Thirty times a year, the lower end of a vacuum well needs a flange to which a removable bottom plate is bolted from below. Taking the joint face and the well's axis as datum, the well's tube, 254 outside and 248 inside, ends 8 above the face; the plate has a spigot of 247.8, 3 high, a groove from 255 to 265.4 across for an O-ring of cord 4, and twelve M6 screws on a circle of 276, the first 15° from the pump branch, that reach 8 above the face. The branch, 110 across, has its axis 75 above the face, and opposite it a lift housing stands 156 from the well's axis; the inside is at 1e-6 mbar with fluorine exhaust, and air presses the plate upward with 5.2 kN.

The plate brings its own groove and spigot, so this flange can stay simple: a flat seal face, a true bore and threads. It is turned from a ring of 304L plate, welded to the tube and electropolished with it.

The bore of 248 continues the tube's own and centres the plate's spigot with 0.2 of play. From above, a socket of 254.2, 6 deep, takes the tube and leaves a shoulder for its wall of 3.

Air holds the joint shut with 0.101 x π/4 x 255² = 5.2 kN, so the screws serve to seat the seal and carry the weight when the chamber is vented. Their threads are blind and 9.6 deep, 1.6 more than the screws reach. They begin 2.3 outside the groove, so they never open into the vacuum.

At 14 thick the flange stays 6 below the branch, and its outside of 292 clears the lift housing by 10.

The part in FreeCAD (millimetres):

```python
"""Well bottom flange."""

import math
import FreeCAD as App
import Part
from FreeCAD import Vector


def circle_of(d, count, start=0):
    return [(d / 2 * math.cos(a), d / 2 * math.sin(a)) for a in (math.radians(start + 360 * k / count) for k in range(count))]


SOCKET_PLAY = 0.2
WELL_D = 254
WELL_WALL = 3
FLANGE_T = 14
WELL_SOCKET = 6
BOTTOM_D = 292
WELL_BORE = WELL_D - 2 * WELL_WALL
BOTTOM_SCREWS = circle_of(276, 12, 15)
BOTTOM_TAPPED = 9.6


def disc(d, z0, z1):
    return Part.makeCylinder(d / 2, z1 - z0, Vector(0, 0, z0))


def tap(points, size, depth):
    """Tapped holes, drawn at the thread's major diameter."""
    return [Part.makeCylinder(size / 2, depth, Vector(x, y, 0)) for x, y in points]


flange = disc(BOTTOM_D, 0, FLANGE_T)
flange = flange.makeChamfer(1, [e for e in flange.Edges if isinstance(e.Curve, Part.Circle)])
flange = flange.cut(disc(WELL_BORE, 0, FLANGE_T))
flange = flange.cut(disc(WELL_D + SOCKET_PLAY, FLANGE_T - WELL_SOCKET, FLANGE_T))
flange = flange.cut(tap(BOTTOM_SCREWS, 6, BOTTOM_TAPPED))

result = flange
Part.show(result)
```
